We need a wall that closes the nose or tail end of a drone's electronics bay against rain and dust. The bay lies between two flat plates, 50 mm apart and each 3 mm thick. Take the middle of the wall as datum. Both plates have slots 3.2 mm wide with 23 mm of straight length, centred 50 mm to each side of it and running along the wall. At each end stands a metal block. The block faces are 142.6 mm apart at the wall's inner face and open outward to 147 mm over the next 3 mm. Sealant fills what gaps remain. The lower plate is in place first and the upper one comes down over the wall, which must then stay put by itself. Nothing may stand proud of the plates' outer faces. It carries no set load. 300 a year.

The wall only has to close a gap and stay upright, so a flat piece is enough: 3 mm phenolic laminate, routed, which fits the 3.2 mm slots with 0.1 mm a side.

The body is 142 x 50 mm. That leaves about 0.3 mm to each block at the inner face, a gap that sealant can bridge. Four tabs, two on each long edge, 20 mm wide and 50 mm either side of the middle, enter the slots of both plates and hold the wall without screws. Over the tabs it measures 55.6 mm, against 56 mm over the plates, so each tab ends 0.2 mm below the outer face.

A router leaves round inner corners. The tab roots therefore have a 1.5 mm radius, which widens them to 23 mm, just the straight part of the slot, and the wall still seats fully.

The model, in FreeCAD:

```python
"""End web, drawn lying flat: x runs along the wall, y up and z through its thickness. The origin is the middle of one face."""

import FreeCAD as App
import Part
from FreeCAD import Vector

PLATE = 3
FRAME_H = 50  # between the plates
END_WEB = (141, 142, (-50, 50))  # distance from the middle of the drone (not used here), length, middles of the tabs
TAB_W = 20
TAB_R = 1.5

_, length, tabs = END_WEB
tab_h = FRAME_H + 2 * PLATE - 0.4

web = Part.makeBox(length, FRAME_H, PLATE, Vector(-length / 2, -FRAME_H / 2, 0))
web = web.multiFuse([Part.makeBox(TAB_W, tab_h, PLATE, Vector(x - TAB_W / 2, -tab_h / 2, 0)) for x in tabs])
web = web.removeSplitter()

# upright edges in the corners between the tabs and the wall
corners = []
for e in web.Edges:
    c = e.CenterOfMass
    if abs(c.z - PLATE / 2) < 0.01 and abs(c.x) < length / 2 - 1 and abs(c.y) < FRAME_H / 2 + 1:
        corners.append(e)
web = web.makeFillet(TAB_R, corners)

result = web
Part.show(result)
```
